A 365 kg battery tray rolls out sideways from a cart, and needs an outer end wall that also locks it in; 120 are made a year. From the middle of the tray's bottom edge, the folded steel tray is 580 mm wide and 410 mm high, under a 4 mm lid with a 160 mm tongue. The frame has M10 threads 315.5 mm to each side, 142 mm up, between walls 337 mm from the middle. On the left, a connector's two M5 screws sit 28.6 mm apart about a point 250 mm out and 237 mm up. Also on the left, two battery leads pass 142 and 213 mm out, 397 mm up, in grommets for 18 mm holes. A lifting eye is welded on at the middle, 347 mm up. Allow a 1 g sideways jolt.

The wall has to close the tray, hold it by two bolts outside its width, and carry the connector. One flat S235 plate does all three: a 580 by 414 mm panel with an ear on each side, laser-cut in one outline, so no brackets are added.

A 1 g jolt is 3.6 kN, or 1.8 kN a bolt, 25.5 mm outside the tray. That is 46 N m on an ear 50 mm high. At 6 mm thick the ear sees 153 N/mm²; at 4 mm it would see 345 and bend for good. The ears end 333 mm from the middle, 4 mm short of the frame's walls. Their 12 mm holes give the M10 bolts room for a tray that stops slightly off.

A notch 162 mm wide takes the lid's tongue. The M5 threads are cut straight into the plate, as there is no reach behind it once the cells are in.

The model, in OpenSCAD:

```openscad
// Tray front.

$fn = 96;

SIDES = [-1, 1];  // left, right
CLEAR_M10 = 11;  // ISO 273
SEAM = 1;
COLUMNS = 4;
CELL_W = 141;
CELL_H = 380;
CELL_GAP = 1;
CELL_POST_H = 8;
COLUMN_PITCH = CELL_W + CELL_GAP;
TRAY_T = 4;
TRAY_END_T = 6;
TRAY_H = 410;
TRAY_LOW = 193;
TRAY_W = COLUMNS * COLUMN_PITCH + 4 + 2 * TRAY_T;
TRAY_LID_T = 4;
TONGUE_W = 160;
ROLLER_BAR_T = 30;
TRACK_W = 15;
TRACK_PLAY = 1;
CRADLE_INSIDE = TRAY_W / 2 + ROLLER_BAR_T + 2 * TRACK_PLAY + TRACK_W;
EAR_W = 43;
EAR_H = 50;
EAR_Z = 335;
EAR_X = CRADLE_INSIDE - EAR_W / 2;
SOCKET_X = -250;
SOCKET_Z = 430;
SOCKET_SCREW_PITCH = 28.6;
POST_Z = TRAY_LOW + TRAY_T + CELL_H + CELL_POST_H;
GROMMET_XS = [-1.5 * COLUMN_PITCH, -COLUMN_PITCH];
GROMMET_Z = POST_Z + 5;
GROMMET_D = 18;
SOCKET_SCREWS = [for (side = SIDES) [SOCKET_X + side * SOCKET_SCREW_PITCH / 2, SOCKET_Z - TRAY_LOW]];
eps = 0.01;

module rounded_rectangle(w, h, r) {
    offset(r = r)
        square([w - 2 * r, h - 2 * r], center = true);
}

// Notched for the lid's tongue.
module tray_end() {
    difference() {
        translate([0, (TRAY_H + TRAY_LID_T) / 2])
            rounded_rectangle(TRAY_W, TRAY_H + TRAY_LID_T, TRAY_T);
        translate([-TONGUE_W / 2 - SEAM, TRAY_H])
            square([TONGUE_W + 2 * SEAM, TRAY_LID_T + eps]);
    }
}

module front() {
    linear_extrude(TRAY_END_T)
        difference() {
            union() {
                tray_end();
                translate([0, EAR_Z - TRAY_LOW])
                    rounded_rectangle(TRAY_W + 2 * EAR_W, EAR_H, 2 * TRAY_T);
            }
            for (side = SIDES)
                translate([side * EAR_X, EAR_Z - TRAY_LOW])
                    circle(r = CLEAR_M10 / 2 + 0.5);
            for (x = GROMMET_XS)
                translate([x, GROMMET_Z - TRAY_LOW])
                    circle(d = GROMMET_D);
            for (p = SOCKET_SCREWS)
                translate(p)
                    circle(d = 5);  // M5
        }
}

front();
```
